A 160 g action camera rides on top of our quadcopter's nose, and this part holds it. Datum: centre line, nose toward -y, z = 0 at the top of the two nose plates.

M3 threads lie in the nose plates at (±21, -131.5, 0). Two more M3 screws at (±17.8, -78.5) go down through a 2 mm deck, whose top is at z = 2 and whose front edge is at y = -88. These screws hold the frame together and must not slacken. The camera's two fingers turn on an M5 bolt at y = -107, z = 13.5. The joint is the usual one: 3 mm middle prong, 3.2 mm gaps, 7.5 mm knuckle radius. The bolt must tighten with one key.

The camera's weight acts 30 mm above the bolt, at up to 6 g. The battery pad begins at y = -69. Blades pass 42 mm from the centre line. 2,000 a year, outdoors.

At 6 g the camera pulls with 0.16 x 6 x 9.81 = 9.4 N. About the base that is 9.4 x 43.5 = 410 N mm, or some 10 N on the screws of one side. PA6 is strong enough, and tough when the camera hits something first.

The base is 4 mm thick on the nose plates. Two 3 mm ears step up onto the deck, so all four screws share the load. Each screw hole is 4.4 mm, for a pressed-in metal sleeve 3 mm long, because nylon creeps under a screw head.

The outer prongs are 7.3 mm thick at the bolt. The left one has a pocket 7.85 mm across flats that grips the M5 nut, so one key is enough. The right one has a 10.7 mm recess, 3.5 mm deep, for a stepped clamp washer. Both prongs are hollowed from below, but stay solid to 6.6 mm round the bolt.

Three pockets thin the base to 2.2 mm. Two slides form the bolt's way, and the gaps taper by half a degree a side.

The model, in CadQuery:

```python
"""Action mount. z = 0 is the top of the two nose plates; the mould parts level with the underside of the ears."""

import math
import cadquery as cq

MAIN_Z = 10.5
MAIN_T = 2.5
TOP_T = 2
ARM_Z = MAIN_Z + MAIN_T
STANDOFF_L = 42
TOP_Z = ARM_Z + STANDOFF_L
M5_CLEAR = 5.3
FRONT_POST = (17.8, -78.5)
SLEEVE_SEAT = 4.4
CAGE_X = 18
BOSS_T = 6
MOUNT_FRONT_Y = -131.5
MOUNT_T, MOUNT_EAR_T, MOUNT_BEVEL, MOUNT_SPOT_D, MOUNT_DRAFT = 4, 3, 0.8, 6.8, 1
MOUNT_SLEEVE_L = MOUNT_EAR_T  # the four screws clamp on metal sleeves
MOUNT_POCKETS, MOUNT_POCKET_H = [(0, -107, 10, 30), (11.5, -107, 10, 30)], 1.8  # x, y, width, length, underneath
PRONG_CORE, PRONG_CORE_H, PRONG_CORE_ARCH = (8.3, -107, 3.2, 14), 10, 6.6  # hollows the outer prongs from below, round the bolt
MOUNT_EDGE = [(19, -88.3, 1), (18.5, -121, 8), (26, -127, 4), (26, -136.5, 5), (15, -136.5, 6), (4, -129, 10)]
MOUNT_EARS = [(18, -95, 1), (22.8, -84, 3), (22.8, -73.5, 4.5), (12.8, -73.5, 4.5), (11, -85, 3)]
PIVOT_AT, PRONG_HALF, PRONG_FLARE, PRONG_BEVEL = (-107, 68.5), 12, 3, 0.5
PRONG_R, FINGER_T, FINGER_GAP, FINGER_R = 7.5, 3, 3.2, 8.5  # standard two-finger action camera joint: M5, knuckles of R7.5, roots 8.5 from the bolt
PIVOT_NUT_SUNK = 3.6
PIVOT_NUT_GRIP = 7.85
WASHER_SPIGOT_D = 10.4
WASHER_SUNK = 3.5


def both(*points):
    """Each point and its twin across the centre line."""
    return [(side * x, y) for x, y in points for side in (1, -1)]


def whole(half):
    """A symmetric outline from its left half."""
    return [*half, *[(-x, *rest) for x, *rest in reversed(half)]]


def outline(points):
    """A polygon with rounded corners; a point's third number is its own radius."""
    corners = [(x, y) for x, y, _ in points]
    sketch = cq.Sketch().polygon([*corners, corners[0]])
    for x, y, radius in points:
        sketch = sketch.reset().vertices(cq.selectors.NearestToPointSelector((x, y, 0))).fillet(radius)
    return sketch.reset()


MOUNT_SCREWS = both((CAGE_X + BOSS_T / 2, MOUNT_FRONT_Y))

y, z = PIVOT_AT[0], PIVOT_AT[1] - TOP_Z
lean = math.tan(math.radians(MOUNT_DRAFT / 2))


def mount_cores():
    """The pockets under the base, and the hollows of the outer prongs."""
    cores = cq.Workplane("XY")
    for (x, at_y, width, length), radius, height in (*[(pocket, 2, MOUNT_POCKET_H) for pocket in MOUNT_POCKETS], (PRONG_CORE, 1, PRONG_CORE_H)):
        section = cq.Sketch().rect(width, length).vertices().fillet(radius).reset()
        for across in {x, -x}:
            cores = cores.union(
                cq.Workplane("XY", origin=(across, at_y, 0)).placeSketch(section).extrude(height, taper=MOUNT_DRAFT)
            )
    arch = cq.Workplane("YZ", origin=(-PRONG_HALF, y, z)).circle(PRONG_CORE_ARCH).extrude(2 * PRONG_HALF)
    return cores.cut(arch)


def drafted(half, low, sign):
    """Across the prongs: so wide at the bolt."""
    return whole([(half + sign * lean * (height - z), height) for height in (low, z + 2 * PRONG_R)])


def across_prongs(points, x=0):
    """A section across the prongs, extruded along them."""
    return cq.Workplane("XZ", origin=(x, y + 2 * PRONG_R, 0)).polyline(points).close().extrude(4 * PRONG_R)


# the bolt's way through the prongs: with the nut's pocket on the left, with the washer's recess on the right
bolt = cq.Workplane("YZ", origin=(-3 * PRONG_HALF, y, z)).circle(M5_CLEAR / 2).extrude(6 * PRONG_HALF)
nut = (
    cq.Workplane("YZ", origin=(PRONG_HALF - PIVOT_NUT_SUNK, y, z))
    .polygon(6, 2 * PIVOT_NUT_GRIP / math.sqrt(3))
    .extrude(3 * PRONG_HALF)
)  # grips the M5 nut
washer = (
    cq.Workplane("YZ", origin=(WASHER_SUNK - PRONG_HALF, y, z))
    .circle(WASHER_SPIGOT_D / 2 + 0.15)
    .extrude(-3 * PRONG_HALF)
)

prongs = (
    cq.Workplane("YZ", origin=(-2 * PRONG_HALF, 0, 0))
    .moveTo(y - PRONG_R, z)
    .lineTo(y - PRONG_R - PRONG_FLARE, MOUNT_T / 2)
    .lineTo(y + PRONG_R + PRONG_FLARE, MOUNT_T / 2)
    .lineTo(y + PRONG_R, z)
    .threePointArc((y, z + PRONG_R), (y - PRONG_R, z))
    .close()
    .extrude(4 * PRONG_HALF)
    .intersect(across_prongs(drafted(PRONG_HALF, 0, -1)))
    .faces("<X or >X")
    .edges()
    .chamfer(PRONG_BEVEL)
)

ears = (
    cq.Workplane("XY", origin=(0, 0, TOP_T))
    .placeSketch(outline(whole(MOUNT_EARS)))
    .extrude(MOUNT_EAR_T)
    .faces(">Z")
    .edges()
    .chamfer(MOUNT_BEVEL)
)

mount = (
    cq.Workplane("XY")
    .placeSketch(outline(whole(MOUNT_EDGE)))
    .extrude(MOUNT_T)
    .faces(">Z")
    .edges()
    .chamfer(MOUNT_BEVEL)
    .union(ears)
    .union(prongs)
    .cut(mount_cores())
    .cut(bolt)
    .cut(nut)
    .cut(washer)
)
for x, _ in both(((FINGER_T + FINGER_GAP) / 2, 0)):
    mount = mount.cut(across_prongs(drafted(FINGER_GAP / 2, z - FINGER_R, 1), x))

mount = (
    mount.copyWorkplane(cq.Workplane("XY", origin=(0, 0, MOUNT_T)))
    .pushPoints(MOUNT_SCREWS)
    .cboreHole(SLEEVE_SEAT, MOUNT_SPOT_D, MOUNT_T - MOUNT_SLEEVE_L)
    .copyWorkplane(cq.Workplane("XY", origin=(0, 0, TOP_T + MOUNT_EAR_T)))
    .pushPoints(both(FRONT_POST))
    .hole(SLEEVE_SEAT)
)

result = mount
```
